Middle shell of a Ø54 robot joint; it also carries the motor's stator. Heights are from the output face, angles from x.
- Front ring: Ø49.92 spigot from 8.5 to 17; six radial M2 threads at height 11.5, from 24°; Ø2.5 dowel at radius 24.6, 114°, ending at 11.7.
- Stator: bore 20, flat 9 from the axis at 90°, heights 21 to 30.8. Coils end at 32.3. Air gap 0.3.
- Rotor: Ø47.5, up to 31.2. Its Ø11 bearing, 29 to 33, slides under a 0.7 spring washer; a Ø7.8 magnet holder passes through.
- Five leads pass rearward at y 14.2, x within 5.5. Among them a Ø1.6 thermistor bead stands on the coils at x -1.9, up to 33.9.
- Board: underside at 41, M2 screws at (±18.6, ±8.2), socket at 270°.
- Cover: bore 52, foot at 33.5; M2.5 screws at radius 23.25, 0° and 180°; Ø2.5 dowels at radius 22.2, 59° and 121°.
- Loads: 3 N m; 550 N sideways.
- 6,000 a year.

The 0.3 air gap decides the form. Stator post, web and shell are one piece of 6061-T6, turned from bar, with the front register and the bearing's seat cut in one chucking. A separate post would add its own fit to the gap.

The bore is 49, which clears the rotor by 0.75 and leaves a 2.5 wall. The post is Ø19.92 with a flat, so the stator slides on and cannot turn. The bearing's seat is 11.01, a sliding fit, and a Ø9.4 lip above it holds the spring washer yet lets the magnet through.

The web starts at 32.9, 0.6 clear of the coils, and is 1.6 thick; towards the rim it thickens to 2.3 under the lugs. Two curved walls rise from it to 41. They pilot the cover and carry the lugs for its screws and dowels and for the board. They stay open at the socket and at the leads, which pass through a 14.5 × 4.5 slot with a chamfered upper edge.

The part in FreeCAD (millimetres):

```python
"""Housing."""

import math

import FreeCAD as App
import Part
from FreeCAD import Vector

BODY_D = 54
HOUSING_Z = 8.5
COVER_Z = 33.5
SEAM = 0.15  # chamfer on each side of a seam
EDGE = 0.4  # chamfer on the outer edges
LEAD = 0.3  # lead-in of seats and spigots
SEAT = 0.01  # play of the rotor bearing's outer ring, which slides
PIN_PRESS = 0.02
REGISTER_PLAY = 0.08  # of the shell's two spigots and the stator's post
PITCH = {2: 0.4, 2.5: 0.45, 3: 0.5, 4: 0.7}
CLEARANCE = {2: 2.2, 2.5: 2.7}
DRILL_POINT = 140
REAM_PILOT, REAM_RUN_OUT = 2.8, 0.6
M2_SINK = 4.2
SCREW_CLOCK = 24  # first of the radial screws
SCREW_COUNT = 6
RADIAL_Z = 11.5
KEY_D, KEY_PILOT, KEY_PLAY = 2.5, 2.3, 0.1
SHELL_KEY_LENGTH, SHELL_KEY_R, SHELL_KEY_Z = 10, 24.6, 1.7  # one clocks the housing to the front ring
SHELL_KEY_ANGLE = SCREW_CLOCK + 90
COVER_KEY_R = 22.2
COVER_KEY_DEPTH = 3.5
COVER_KEY_SPREAD = 31  # degrees to each side of the motor's leads
KEY_LUG_W = 3 * KEY_D  # in cover and housing, each has 1.5 diameters from its centre to any edge
ROTOR_BEARING = (5, 11, 4)  # MR115
NEEDLE_BEARING = (3, 6.5, 6)  # HK0306
ROTOR_BEARING_Z = 29
ROTOR_BEARING_TOP = ROTOR_BEARING_Z + ROTOR_BEARING[2]
WAVE_WASHER = (9, 10.8, 0.7)  # on the rotor bearing's sliding outer ring: it preloads that bearing against the one at the shaft's front end
FACE_WIDTH = NEEDLE_BEARING[2]
THRUST_WASHER = (3.1, 8, 0.3)
END_FLOAT = 0.1  # on each side of a planet
CARRIER_FLOOR = 8.4
GEAR_Z = CARRIER_FLOOR + THRUST_WASHER[2] + END_FLOAT
GEAR_TOP = GEAR_Z + FACE_WIDTH
POST_TOP = GEAR_TOP + END_FLOAT + THRUST_WASHER[2]
PLATE_T = 1.8
PLATE_TOP = POST_TOP + PLATE_T
REGISTER_D = 50
RED_TOP = PLATE_TOP
STATOR_BORE = 20
STATOR_FLAT = 9
LAMINATION_T, LAMINATIONS = 0.35, 28  # the die stacks them by height, within 0.2, and adds or drops a sheet to suit
STATOR_Z = 21
STACK = LAMINATION_T * LAMINATIONS
STATOR_TOP = STATOR_Z + STACK
COIL_END = 1.5
COIL_TO_WEB = 0.6
COIL_TOP = STATOR_TOP + COIL_END
FLOOR_Z = 34.5  # top of the web
FLOOR_EDGE_ANGLE = 27  # its edge is chamfered so far to each side of the socket
SPIGOT_D = 52
WALL_D, WALL_BORE, WALL_CORNER = SPIGOT_D - REGISTER_PLAY, 49, 2.1  # two walls on the web pilot the cover
WALL_END_W, WALL_END_R, WALL_END_SPREAD = 4.5, 23.7, 37  # their round ends, so many degrees to each side of the socket
WEB_Z = COIL_TOP + COIL_TO_WEB
COIL_ROOM_D, WEB_RIM_Z = 43.4, 32.2  # the web is thicker under the lugs
MOTOR_BORE = 49
REGISTER_TOP = RED_TOP + 0.3
KEYWAY_TOP = SHELL_KEY_Z + SHELL_KEY_LENGTH + 0.5
POST_SHOULDER_D, POST_LIP_D = 23, 9.4
POST_LIP_Z = ROTOR_BEARING_TOP + WAVE_WASHER[2]
LEAD_SLOT, LEAD_SLOT_Y = (14.5, 4.5), 14.2
LUG_W = 5
COVER_THREAD, BOARD_THREAD = 6.2, 4.5  # depths
COVER_SCREW_PCD, COVER_SCREW = 46.5, 2.5
BOARD_Z = 41  # the board's underside, and the top of the housing's walls and lugs
BOARD_HOLES = [(x, y) for x in (-18.6, 18.6) for y in (-8.2, 8.2)]
ORIGIN, Z_AXIS = Vector(0, 0, 0), Vector(0, 0, 1)
TURN_START = 111.7  # the turned faces' seam falls in the keyway, the stator's flat and the gap between the walls


def polar(r, angle):
    return r * math.cos(math.radians(angle)), r * math.sin(math.radians(angle))


def spaced(count, start=0):
    return [start + 360 * k / count for k in range(count)]


def corners(section):
    """Points round a turned section, which is given as (diameter, z) or (diameter, z, chamfer)."""
    plain = [Vector(p[0] / 2, 0, p[1]) for p in section]
    out = []
    for k, here in enumerate(plain):
        if len(section[k]) > 2:
            for other in (plain[k - 1], plain[(k + 1) % len(plain)]):
                out.append(here + (other - here).normalize() * section[k][2])
        else:
            out.append(here)
    return out


def half_section(section):
    points = corners(section)
    return Part.Face(Part.makePolygon(points + [points[0]]))


def point_length(d):
    return d / 2 / math.tan(math.radians(DRILL_POINT / 2))


def drill_depth(thread, depth):
    return depth + 1.5 * PITCH[thread] + 0.05


def blind_hole(d, depth, pilot=None, pilot_depth=None):
    """A hole down from the origin; under it its pilot drill runs on, and ends in the point."""
    wall = [(d, -depth), (pilot, -depth), (pilot, -pilot_depth)] if pilot else [(d, -depth)]
    section = [(0, 0), (d, 0), *wall, (0, wall[-1][1] - point_length(wall[-1][0]))]
    return half_section(section).revolve(ORIGIN, Z_AXIS, 360)


def tapped_hole(thread, depth):
    return blind_hole(thread, depth, thread - PITCH[thread], drill_depth(thread, depth))


def reamed_hole(d, depth, pilot=REAM_PILOT):
    return blind_hole(d, depth, pilot, depth + REAM_RUN_OUT)


def radial_places(r):
    """The six radial screws' places, z pointing outward."""
    return [
        App.Placement(Vector(*polar(r, a), RADIAL_Z), App.Rotation(Z_AXIS, a) * App.Rotation(Vector(0, 1, 0), 90))
        for a in spaced(SCREW_COUNT, SCREW_CLOCK)
    ]


COVER_HOLES = [polar(COVER_SCREW_PCD / 2, a) for a in spaced(2)]
SHELL_KEY_HOLE = polar(SHELL_KEY_R, SHELL_KEY_ANGLE)
COVER_KEY_HOLES = [polar(COVER_KEY_R, side * COVER_KEY_SPREAD + 90) for side in (-1, 1)]
WALL_ENDS = [polar(WALL_END_R, side * WALL_END_SPREAD - 90) for side in (-1, 1)]


def at_height(holes, z):
    return [Vector(x, y, z) for x, y in holes]


ROTOR_SEAT_D = ROTOR_BEARING[1] + SEAT
STATOR_SEAT_D = STATOR_BORE - REGISTER_PLAY
HOUSING_SECTION = [
    (REGISTER_D, HOUSING_Z, LEAD), (BODY_D, HOUSING_Z, SEAM), (BODY_D, COVER_Z, SEAM), (WALL_D, COVER_Z), (WALL_D, BOARD_Z, EDGE),
    (POST_LIP_D, BOARD_Z), (POST_LIP_D, POST_LIP_Z), (ROTOR_SEAT_D, POST_LIP_Z), (ROTOR_SEAT_D, STATOR_Z, 2 * LEAD),
    (STATOR_SEAT_D, STATOR_Z, LEAD), (STATOR_SEAT_D, STATOR_TOP), (POST_SHOULDER_D, STATOR_TOP), (POST_SHOULDER_D, WEB_Z),
    (COIL_ROOM_D, WEB_Z), (COIL_ROOM_D, WEB_RIM_Z), (MOTOR_BORE, WEB_RIM_Z), (MOTOR_BORE, REGISTER_TOP + 0.5), (REGISTER_D, REGISTER_TOP),
]


def inside_corner(r, w, side):
    """Arc from the wall's bore to a lug that lies along x, with its round end's centre at r and half width w."""
    reach, gap = WALL_BORE / 2 - WALL_CORNER, w + WALL_CORNER
    x = math.sqrt(reach**2 - gap**2)
    if x < r:  # it meets the round end, not the straight side
        x = (r**2 + reach**2 - gap**2) / (2 * r)
    centre = Vector(x, side * math.sqrt(reach**2 - x**2), 0)
    to_wall = Vector(centre).normalize()
    to_lug = (Vector(max(x, r), 0, 0) - centre).normalize()
    middle = (to_wall + to_lug).normalize()
    return [centre + way * WALL_CORNER for way in (to_wall, middle, to_lug)]


def wall_outline():
    """The wall at +x, with lugs for the cover's screws and dowels and for the board."""
    lugs = [
        (WALL_ENDS[1], WALL_END_W), (BOARD_HOLES[2], LUG_W), (COVER_HOLES[0], LUG_W),
        (BOARD_HOLES[3], LUG_W), (COVER_KEY_HOLES[0], KEY_LUG_W),
    ]
    rim = BODY_D  # well outside the body
    edges, feet = [], []
    for k, (hole, width) in enumerate(lugs):
        r, w = math.hypot(*hole), width / 2
        turn = App.Rotation(Z_AXIS, math.degrees(math.atan2(hole[1], hole[0])))
        sides, ends = [], []
        for side in (-1, 1):
            runs = []  # from the wall in to the round end
            if (k, side) in ((0, -1), (len(lugs) - 1, 1)):  # open at the socket and at the motor's leads
                foot = end = Vector(math.sqrt(rim**2 - w**2), side * w, 0)
            else:
                foot, middle, end = inside_corner(r, w, side)
                runs.append((foot, middle, end))
            feet.append(turn.multVec(foot))
            if end.x > r:
                runs.append((end, Vector(r, side * w, 0)))
                end = Vector(r, side * w, 0)
            sides.append(runs)
            ends.append(end)
        if k > 0:  # the wall's bore, from the lug before
            p, q = feet[-3], feet[-2]
            edges.append(Part.Arc(p, (p + q).normalize() * (WALL_BORE / 2), q).toShape())
        round_end = (ends[0], Vector(r - w, 0, 0), ends[1])
        for run in sides[0] + [round_end] + sides[1][::-1]:
            points = [turn.multVec(p) for p in run]
            edges.append(Part.makeLine(*points) if len(points) == 2 else Part.Arc(*points).toShape())
    edges.append(Part.Arc(feet[-1], Vector(rim, 0, 0), feet[0]).toShape())
    return Part.Face(Part.Wire(edges))


def slot(length, width):
    x, r = (length - width) / 2, width / 2
    return Part.Face(Part.Wire([
        Part.makeLine(Vector(-x, -r, 0), Vector(x, -r, 0)),
        Part.Arc(Vector(x, -r, 0), Vector(x + r, 0, 0), Vector(x, r, 0)).toShape(),
        Part.makeLine(Vector(x, r, 0), Vector(-x, r, 0)),
        Part.Arc(Vector(-x, r, 0), Vector(-x - r, 0, 0), Vector(-x, -r, 0)).toShape(),
    ]))


housing = half_section(HOUSING_SECTION).rotated(ORIGIN, Z_AXIS, TURN_START).revolve(ORIGIN, Z_AXIS, 360)

# flat that keys the stator
flat = Part.makeBox(STATOR_BORE, 2, STACK, Vector(-STATOR_BORE / 2, STATOR_FLAT - REGISTER_PLAY / 2, STATOR_Z))
housing = housing.cut(flat)

room_height = BOARD_Z - FLOOR_Z + 1
wall = wall_outline().extrude(Vector(0, 0, room_height))
room = Part.makeCylinder(BODY_D / 2, room_height)
room = room.cut(wall).cut(wall.mirror(ORIGIN, Vector(1, 0, 0)))
housing = housing.cut(room.translated(Vector(0, 0, FLOOR_Z)))

edge = half_section([(WALL_D - 2 * EDGE, FLOOR_Z), (WALL_D + 2 * EDGE, FLOOR_Z - 2 * EDGE), (WALL_D + 2 * EDGE, FLOOR_Z)])
edge = edge.rotated(ORIGIN, Z_AXIS, -90 - FLOOR_EDGE_ANGLE).revolve(ORIGIN, Z_AXIS, 2 * FLOOR_EDGE_ANGLE)
housing = housing.cut(edge)

# for the motor's leads
lead_slot = slot(*LEAD_SLOT).extrude(Vector(0, 0, FLOOR_Z - WEB_Z)).translated(Vector(0, LEAD_SLOT_Y, WEB_Z))
housing = housing.cut(lead_slot).removeSplitter()
slot_centre = Vector(0, LEAD_SLOT_Y, FLOOR_Z)
slot_edges = [
    e for e in housing.Edges
    if abs(e.CenterOfMass.z - FLOOR_Z) < 0.01 and (e.CenterOfMass - slot_centre).Length < LEAD_SLOT[0] / 2
]
housing = housing.makeChamfer(LEAD, slot_edges)

# keyway
keyway = Part.makeCylinder((KEY_D + KEY_PLAY) / 2, KEYWAY_TOP - HOUSING_Z, Vector(*SHELL_KEY_HOLE, HOUSING_Z))
housing = housing.cut(keyway)

for holes, tool in (
    (COVER_HOLES, tapped_hole(COVER_SCREW, COVER_THREAD)),
    (COVER_KEY_HOLES, reamed_hole(KEY_D - PIN_PRESS, COVER_KEY_DEPTH, KEY_PILOT)),
    (BOARD_HOLES, tapped_hole(2, BOARD_THREAD)),
):
    for place in at_height(holes, BOARD_Z):
        housing = housing.cut(tool.translated(place))

# countersunk at 90 degrees; the cone runs on 1 mm outside the body
screw_depth = BODY_D - REGISTER_D
screw_hole = half_section([
    (0, 1), (M2_SINK + 2, 1), (CLEARANCE[2], -(M2_SINK - CLEARANCE[2]) / 2), (CLEARANCE[2], -screw_depth), (0, -screw_depth),
]).revolve(ORIGIN, Z_AXIS, 360)
for place in radial_places(BODY_D / 2):
    housing = housing.cut(screw_hole.transformed(place.toMatrix()))

result = housing.removeSplitter()
Part.show(result)
```
